A floor robot drags a wet cloth behind its wheels, on a carrier that the owner slides off backward without tools, for dry work. In mm from the robot's axis and the floor, the tank above has lugs 7 wide and 14 long, their inner faces at ±24 and ±42 and their front ends 66 and 142 behind the axis, down to height 8.5; each has a groove in its outer side, 3.5 deep, from height 10.3 to 12.3, closed for the first 2 mm in front. Water drips at (-48, 112); the chassis is at height 11, but open to the rear under the tank, to 79 on each side, where the tank's underside is at 13.5; the carrier stays more than 50 behind the axis and within radius 172; the cloth is 6 thick, held by three hook tapes of 56 × 16 × 1, and should be pressed by 1 mm; the yearly need is 60,000.

Pressing a 6 mm cloth by 1 mm puts the plate's underside at 5 mm. The plate is 2 mm thick with a raised rim, 236 mm wide, in moulded ABS, which stands water and springs enough for the latches. Its lower edge is bevelled by 2.4 mm to ride over low edges.

Four hooks slide into the lugs' grooves from behind until the closed ends stop them. Windows under the hooks let the steel form them by a straight pull.

Two arms beside the rear lugs carry barbs that spring out 1 mm in front of them; pinching the arms frees the plate. With 3 mm of thickness and 22.7 mm to the barb, the strain is 1.5 × 3 × 1/22.7² = 0.9 %, which ABS bears repeatedly. That holds only for an arm rooted over its full height of 7.3 mm. If only the plate's 2 mm held it, the strain at the root could reach 0.87 × 7.3/2 = 3.2 %, past the yield of ABS at about 2.5 %. So each arm springs from a root block as high as itself, from 116 to 119 mm behind the axis and from 32 to 41.6 mm beside it, in one piece with the plate, the gutter's wall and the arm.

Water falls into a gutter 147 mm long, with five 2 mm holes that spread it across the cloth. Two ribs bear against the chassis and keep the plate's outer ends down. The tapes lie in recesses 0.5 mm deep.

CAD program (CadQuery, mm):

```python
"""Mop plate."""

from math import radians, sqrt, tan
import cadquery as cq

WALL, THIN = 2.5, 2
DEEP_DRAFT = 0.6
PLAY = 0.25  # side play of the hooks
UNDER = 11
FLOOR = UNDER + WALL
VALVE = (-48, 112)
MOP_HALF, MOP_FRONT, MOP_R, MOP_Z, MOP_RIM = 118, 56, 167, 5, 8.2
HOOK_TAPE = (56, 16, 1)
HOOK_TAPE_AT = [(-78, 76), (78, 76), (0, 142)]
MOP_LUGS = [(24, 66), (42, 142)]
LUG_W = 7
LUG_L = 14
LUG_GROOVE = (10.3, 12.3)
MOP_LATCH_ROOT, MOP_LATCH_T, MOP_BARB = 119, 3, 1


def block(x0, x1, y0, y1, z0, z1, r=0, taper=0):
    """A block with rounded upright edges, or one that narrows toward z1 by the taper."""
    solid = (
        cq.Workplane("XY", origin=((x0 + x1) / 2, (y0 + y1) / 2, z0))
        .rect(x1 - x0, y1 - y0)
        .extrude(z1 - z0, taper=taper)
    )
    return solid.edges("|Z").fillet(r) if r else solid


def rib(x0, x1, y0, y1, root, tip, draft=DEEP_DRAFT):
    """A rib that has this outline at its tip."""
    grow = (tip - root) * tan(radians(draft))
    return block(x0 - grow, x1 + grow, y0 - grow, y1 + grow, root, tip, taper=draft)


def mop_plan(z0, z1, inset=0):
    return (
        cq.Workplane("XY", origin=(0, 0, z0))
        .circle(MOP_R - inset)
        .extrude(z1 - z0)
        .intersect(block(inset - MOP_HALF, MOP_HALF - inset, MOP_FRONT + inset, 200, z0, z1))
        .edges("|Z")
        .fillet(10 - inset)
    )


MOP_LATCH_X = MOP_LUGS[1][0] - 0.4 - MOP_LATCH_T / 2


def make_mop_plate():
    """Slides from behind onto the tank's four lugs, until two barbs spring out before the rear ones. Pinching the arms' ends lets it off, for dry work and for rugs."""
    top, (low, high), half, catch = MOP_Z + THIN, LUG_GROOVE, MOP_LATCH_T / 2, MOP_LUGS[1][1] - 0.25

    plate = mop_plan(MOP_Z, MOP_RIM).faces("<Z").edges().chamfer(2.4)  # rides over sills
    plate = plate.cut(mop_plan(top, MOP_RIM, 3))
    for x, y in HOOK_TAPE_AT:
        dx, dy = (HOOK_TAPE[0] + 1) / 2, (HOOK_TAPE[1] + 1) / 2
        plate = plate.cut(block(x - dx, x + dx, y - dy, y + dy, MOP_Z, MOP_Z + HOOK_TAPE[2] / 2, r=1))

    # gutter under the valve
    plate = plate.union(block(-75, 75, VALVE[1] - 5.5, VALVE[1] + 5.5, top - 1, MOP_RIM, r=5))
    plate = plate.cut(block(-73.5, 73.5, VALVE[1] - 4, VALVE[1] + 4, top, MOP_RIM, r=3.5))
    drains = (
        cq.Workplane("XY", origin=(0, 0, MOP_Z))
        .pushPoints([(x, VALVE[1]) for x in range(-66, 67, 33)])
        .circle(1)
        .extrude(THIN)
    )
    plate = plate.cut(drains)

    # one side's slots and raised parts, then mirrored
    x, tip = MOP_LATCH_X, sqrt(MOP_R ** 2 - MOP_LATCH_X ** 2) + 4
    slots = block(x - half - 3.6, x + half + MOP_BARB + 3.2, MOP_LATCH_ROOT, 180, MOP_Z, MOP_RIM)
    raised = rib(99.3, 100.7, MOP_FRONT + 6, 124, top - 1, UNDER - 0.2)  # bears under the chassis

    for lug_x, y in MOP_LUGS:
        tongue, post = lug_x + LUG_W / 2 + PLAY, lug_x + LUG_W + PLAY + 0.1
        slots = slots.union(block(tongue - 0.2, post, y + THIN - 0.2, y + LUG_L - 1.8, MOP_Z, MOP_RIM))
        hook = (
            cq.Workplane("XZ", origin=(0, y, 0))
            .polyline([
                (post, top - 0.5),
                (post + 2.2, top - 0.5),
                (post + THIN, high - 0.1),
                (tongue, high - 0.1),
                (tongue, low + 0.15),
                (post, low + 0.15),
            ])
            .close()
            .extrude(-LUG_L)
            .intersect(block(-60, 60, y + THIN, y + LUG_L - 2, MOP_Z, FLOOR, taper=DEEP_DRAFT))
        )
        raised = raised.union(hook)

    arm = block(x - half, x + half, MOP_LATCH_ROOT - 3, tip, MOP_Z, high, taper=DEEP_DRAFT)
    # its root block holds it over its full height
    root = block(x - half - 6.6, x + half, MOP_LATCH_ROOT - 3, MOP_LATCH_ROOT, MOP_Z, high, taper=DEEP_DRAFT)
    reach = 0.4 + MOP_BARB
    slope = (5 - 0.8) / reach
    barb = (
        cq.Workplane("XY", origin=(x + half, catch, MOP_Z))
        .polyline([(-1, -5 - slope), (reach, -0.8), (reach, 0), (-1, 0)])  # starts 1 mm inside the arm
        .close()
        .extrude(high - MOP_Z, taper=DEEP_DRAFT)
    )
    raised = raised.union(arm.union(root).union(barb))

    return (
        plate.cut(slots)
        .cut(slots.mirror("YZ"))
        .union(raised)
        .union(raised.mirror("YZ"))
    )


result = make_mop_plate()
```
